In a can palletizer, counterweights of up to 130 kg slide along upright guide tubes, 20 mm in outside diameter and 80 mm apart; this part holds the foot of one tube in place on a 12 mm steel floor plate. It takes only the light side rub of the weight, since the 2.4 kg tube stands on the plate itself, but once the machine's top frame is off the tube must be removable with hand tools, and the slider under the weight comes down to 60 mm above the plate. The hall floor is often wet, and we need 1,600 a year.

The tube needs a collar, a way to lock it and, in a wet hall, a drain. I saw a 30 mm length of S235 tube, 29 mm outside with a 4 mm wall, and weld it to the floor plate. S235 welds readily and is painted with the frame.

The 21 mm bore leaves 0.5 mm all round the 20 mm guide tube, so the tube drops in even after the weld has pulled the collar slightly. One M6 set screw, 18 mm above the plate, takes up that play. The 4 mm wall gives it four turns of thread, enough for a screw that only clamps.

At 30 mm high the socket stays 30 mm below the slider's lowest position. The screw sits above mid-height, clear of the weld at the foot.

The drain is a notch 6 mm wide and 6 mm high through the wall at the foot, and the weld must stop on either side of the notch to leave it open. Without it, welded all round, the socket is a cup that holds water against the tube, and rust there can seize the tube so that hand tools no longer free it. The notch lies under the screw, which presses the tube against the opposite wall and so leaves the widest gap, 1 mm, on the notch's side.

CAD program (FreeCAD, mm):

```python
"""Guide socket."""

import FreeCAD as App
import Part
from FreeCAD import Vector

Y = Vector(0, 1, 0)
SOCKET = (29, 4)
SOCKET_H = 30
DRAIN = (6, 6)  # width, height

outer = Part.makeCylinder(SOCKET[0] / 2, SOCKET_H)
bore = Part.makeCylinder(SOCKET[0] / 2 - SOCKET[1], SOCKET_H)
socket = outer.cut(bore)

screw_hole = Part.makeCylinder(3, SOCKET[0], Vector(0, 0, SOCKET_H - 12), Y)
socket = socket.cut(screw_hole)

# Drain notch under the screw; the weld stops on either side of it
notch = Part.makeBox(DRAIN[0], SOCKET[0], DRAIN[1], Vector(-DRAIN[0] / 2, 0, 0))
socket = socket.cut(notch)

result = socket.removeSplitter()
Part.show(result)
```
